Between the two plates of a pair of shears, 5.2 mm apart, a part is needed that supports the moving plate behind the pivot, so that a 280 N spring pull on the 5.94 mm bolt presses the cutting edges together 30 to 96 mm in front. It lies on the fixed plate and must turn with it, using a flange whose inner face is 7.2 mm from the bolt's axis and whose inside bend radius is 1.6 mm. With angles counted toward that flange from the tipward line parallel to it, the moving plate always covers the zone out to 9 mm radius from 110 to 222 degrees, and out to 7.5 mm as far as 230 degrees; elsewhere beyond 5.6 mm radius its own flange sweeps past, 2.6 mm above the fixed plate. Yearly need: 50,000, running oiled.

The support must slide under load and hold two heights closely, so it is one acetal moulding with both heights formed in the same mould half.

A curved ridge at 7.5 mm radius, 3 mm wide and spanning 62 degrees, stays under the moving plate throughout. It is 5.24 mm high, 0.04 mm over the gap. Spread round the arc, its push centres 7 mm behind the bolt's axis, so the edges get 280 x 7 / (7 + r), or 19 N at 96 mm. The ridge then carries 260 N on about 23 mm², which is 11 MPa.

The boss round the 6.2 mm bore is only 4.7 mm high. If it touched the moving plate, it would take pull away from the ridge.

The base is 2 mm thick and passes 0.6 mm under the sweeping flange. Its 13.8 mm width leaves 0.3 mm to the fixed flange, which stops it turning, and its lower edges are rounded 1.6 mm to clear the bend.

The model, in CadQuery:

```python
"""Spacer."""

import math

import cadquery as cq

GAP = 5.2  # between the two plates
BEND_R = 1.6
PIVOT_D = 6
DRAFT = 1.5
SPACER_FRONT, SPACER_REAR, SPACER_W, SPACER_T, SPACER_R = 7, 11, 13.8, 2, 2.5
BOSS_D, BOSS_H, BORE_D = 9.6, GAP - 0.5, PIVOT_D + 0.2  # stays clear of the moving plate, and takes none of the pull
RIDGE_R, RIDGE_W, RIDGE_H, RIDGE_EDGE = 7.5, 3, GAP + 0.04, 0.25  # wholly under the moving plate at every opening
RIDGE_FROM, RIDGE_ARC = 157, 62  # opposite the cutting point throughout the stroke

# Its back lies on the fixed plate, and the moving plate rides on the ridge
plate = (
    cq.Workplane("XY")
    .center((SPACER_FRONT - SPACER_REAR) / 2, 0)
    .rect(SPACER_FRONT + SPACER_REAR, SPACER_W)
    .extrude(SPACER_T)
    .edges("|Z")
    .fillet(SPACER_R)
    .faces("<Z")
    .edges()
    .fillet(BEND_R)
)

boss = (
    cq.Workplane("XY", origin=(0, 0, SPACER_T))
    .circle(BOSS_D / 2)
    .extrude(BOSS_H - SPACER_T, taper=DRAFT)
)

# The ridge is a drafted section swung about the pivot, with a half cone at each end
foot = RIDGE_W / 2
crest = foot - (RIDGE_H - SPACER_T) * math.tan(math.radians(DRAFT))
ridge = (
    cq.Workplane("XZ")
    .polyline([
        (RIDGE_R - foot, SPACER_T),
        (RIDGE_R + foot, SPACER_T),
        (RIDGE_R + crest, RIDGE_H),
        (RIDGE_R - crest, RIDGE_H),
    ])
    .close()
    .revolve(RIDGE_ARC, (0, 0, 0), (0, 1, 0))
)
start_cap = (
    cq.Workplane("XZ", origin=(RIDGE_R, 0, 0))
    .polyline([(0, SPACER_T), (-foot, SPACER_T), (-crest, RIDGE_H), (0, RIDGE_H)])
    .close()
    .revolve(180, (0, 0, 0), (0, 1, 0))
)
end_cap = (
    cq.Workplane("XZ", origin=(RIDGE_R, 0, 0))
    .polyline([(0, SPACER_T), (foot, SPACER_T), (crest, RIDGE_H), (0, RIDGE_H)])
    .close()
    .revolve(180, (0, 0, 0), (0, 1, 0))
    .rotate((0, 0, 0), (0, 0, 1), RIDGE_ARC)
)
ridge = (
    ridge.union(start_cap)
    .union(end_cap)
    .faces(">Z")
    .edges()
    .fillet(RIDGE_EDGE)
    .rotate((0, 0, 0), (0, 0, 1), RIDGE_FROM)
)

result = (
    plate.union(boss)
    .union(ridge)
    .faces("<Z")
    .workplane(origin=(0, 0, 0))
    .hole(BORE_D)
)
```
